A machinist turns this part by hand to switch a magnetic base on and off. Distances run forward from the base's front face, on the rotor's axis.

- Behind the face, a 3 mm thick guide disc drives the rotor. It has a through slot 3.2 x 16.2 mm and, centred across it, a window 9.1 x 4.6 mm. From the back, a recess 11 x 4.6 mm and 1.2 mm deep widens the window. The magnet starts at -3 mm.
- A cover fills 0 to 2.5 mm. Its opening is a 12 mm hole joined to two opposite sectors, out to 25 mm diameter, which let a 3 mm thick bar swing 90 degrees.
- A trim plate with a 25 mm hole ends at 3 mm.
- The part must end the turn at 90 degrees, withstand 2 N m, hide the opening and go on last, from the front.
- The table is 30 mm below the axis. Oil and coolant are present.
- 10,000 a year.

Drive, end stops, cover and grip can all be one moulding. I choose PA6, which stands oil and lets hooks flex.

A 3 x 16 mm blade enters the guide's slot and stops 0.2 mm short of the magnet. Shallower wings, 24 mm across, stay in the cover and meet the sector edges. At 9 mm mean radius, 2 N m puts 111 N on each wing. Over about 13 mm² that is 8 MPa.

Two hooks, 1 mm thick, snap behind the window. They bend 0.45 mm over 5.2 mm, a strain of 1.5 x 1 x 0.45 / 5.2² = 2.5%. Slides in the mould form their barbs.

A 27.5 mm disc hides the opening and runs 0.3 mm clear of the trim plate. The grip is 37 mm long and 11 mm high; its longer, narrower end shows the setting and would clear the table by 8.5 mm even if it pointed straight down. It has 1 degree of draft and is cored from behind to avoid thick sections that would sink.

CAD program (CadQuery, mm):

```python
"""Switch lever. z runs forward from the back of its disc, 3.3 mm in front of the base's front face."""

import cadquery as cq

DRAFT = 1
GUIDE_T = 3
GUIDE_RECESS = 1.2
COVER_T = 2.5
FACE_T = 0.5
BLADE_T = 3
BLADE_L = 16
WINGS = 24
HOOK_X, HOOK_T, HOOK_W, BARB = 4.5, 1, 4, 0.5
DISC_D, DISC_T, DISC_STEP = 27.5, 3, 1
BAR_TAIL, BAR_NOSE, BAR_W, BAR_END, BAR_TIP, BAR_H, BAR_WALL = 15.5, 21.5, 9, 7, 6, 11, 2
LEVER_Z = COVER_T + FACE_T + 0.3
BLADE_H, CATCH = LEVER_Z + GUIDE_T - 0.2, LEVER_Z + GUIDE_T - GUIDE_RECESS + 0.1
POCKET_X = HOOK_X + 2

grip = (  # the grip, its nose on +x
    cq.Sketch()
    .arc((-BAR_TAIL, -BAR_END / 2), (0, -BAR_W / 2), (BAR_NOSE, -BAR_TIP / 2))
    .segment((BAR_NOSE, -BAR_TIP / 2), (BAR_NOSE, BAR_TIP / 2))
    .arc((BAR_NOSE, BAR_TIP / 2), (0, BAR_W / 2), (-BAR_TAIL, BAR_END / 2))
    .segment((-BAR_TAIL, BAR_END / 2), (-BAR_TAIL, -BAR_END / 2))
    .assemble()
    .vertices()
    .fillet(1.5)
)
crown = cq.Workplane("XZ", origin=(0, 0, BAR_H - 90)).circle(90).extrude(BAR_W, both=True)
lever = (
    cq.Workplane("XY")
    .placeSketch(grip)
    .extrude(BAR_H + 1, taper=DRAFT)  # the crown trims it to BAR_H
    .intersect(crown)
    .faces(">Z")
    .edges()
    .fillet(0.8)
)

lever = (
    lever
    .union(cq.Workplane("XY").circle(DISC_D / 2).extrude(DISC_T - DISC_STEP))
    .union(cq.Workplane("XY").circle(DISC_D / 2 - DISC_STEP).extrude(DISC_T))
    .union(cq.Workplane("XY").rect(BLADE_T, WINGS).extrude(-(LEVER_Z - 0.3)))
    .union(cq.Workplane("XY").rect(BLADE_T, BLADE_L).extrude(-BLADE_H))
)

hook = (  # two hooks snap into the rotor's guide
    cq.Workplane("XZ")
    .polyline([
        (HOOK_X - HOOK_T, 0),
        (HOOK_X - HOOK_T, -BLADE_H),
        (HOOK_X, -BLADE_H),
        (HOOK_X + BARB, -CATCH - 0.2),
        (HOOK_X + BARB, -CATCH),
        (HOOK_X, -CATCH),
        (HOOK_X, 0),
    ])
    .close()
    .extrude(HOOK_W / 2, both=True)
)
lever = lever.union(hook).union(hook.mirror("YZ"))

for side, end in ((1, BAR_NOSE), (-1, BAR_TAIL)):  # cored from behind
    for inner, outer, width, roof in (
        (BLADE_T / 2, HOOK_X - HOOK_T, BAR_W - 2 * BAR_WALL, 1.5 * BAR_WALL),
        (POCKET_X, end - BAR_WALL, BAR_END - BAR_WALL - 1.5, 2 * BAR_WALL),
    ):
        pocket = cq.Sketch().rect(outer - inner, width).vertices().fillet(0.6)
        lever = lever.cut(
            cq.Workplane("XY", origin=(side * (inner + outer) / 2, 0, 0))
            .placeSketch(pocket)
            .extrude(BAR_H - roof, taper=DRAFT)
        )

result = lever
```
